- Job: the fixed axle of the rearmost road wheel on each track of a 916 kg crawler.
- Datum: the wheel's mid-plane.
- The wheel turns on two 6204 bearings, bore 20 mm, whose outer faces lie at ±56 mm.
- Two 5 mm carrier plates have their inner faces at ±70 mm. The axle enters them from below through open slots 14.5 mm wide.
- Spacer rings, bore 14.5 mm, fill the room from ±56.2 mm to the plates.
- The axle must be clamped to the plates without squeezing the bearings.
- Worst load: 4.5 kN upward on the wheel, when the machine balances on a ridge.
- Mud, rain and spray chemicals.
- 600 a year.

The slots set the ends and the bearings set the middle, so this is a stepped bar: 20 mm in the middle and M14 at both ends. I turn it from C45, 200 mm long and the same at both ends, so it cannot go in backwards. It is zinc plated against mud and spray, and the bearing seats measure 20 h6 over the zinc, so that the bearings still slide on.

The shoulders stand at ±56.2 mm, 0.2 outside the bearings. The nuts clamp plate and ring against the shoulder, and the bearings stay free.

At 80 N m a nut pulls about 80 / (0.2 × 0.014) = 29 kN, or 241 MPa on the shoulder's 14.5 to 19 mm face. The ridge load bends the joint by 2.25 kN × 16.3 mm = 37 N m, which changes that pressure by about 82 MPa. The joint stays closed.

Each end reaches 25 mm past its plate. A 2.5 mm washer and a 17 mm lock nut leave 5.5 mm of thread showing.

CAD program (CadQuery, mm):

```python
"""Rocker axle."""

import cadquery as cq

HUB_L = 112
AXLE_D = 20
AXLE_THREAD = 14
AXLE_END = 30
SLEEVE_PLAY = 0.2
AXLE_SHOULDER = HUB_L / 2 + SLEEVE_PLAY
PLATE_SPAN = 124
INNER_T = 8  # the track frame's thicker plate, which the carrier plates must clear
ROCKER_IN = PLATE_SPAN / 2 + INNER_T


def make_rocker_axle():
    thread = (
        cq.Workplane("XY")
        .cylinder(2 * (ROCKER_IN + AXLE_END), AXLE_THREAD / 2)
        .faces("|Z")
        .edges()
        .chamfer(1.5)
    )
    return (
        cq.Workplane("XY")
        .cylinder(2 * AXLE_SHOULDER, AXLE_D / 2)
        .faces("|Z")
        .edges()
        .chamfer(0.5)
        .union(thread)
    )


result = make_rocker_axle()
```
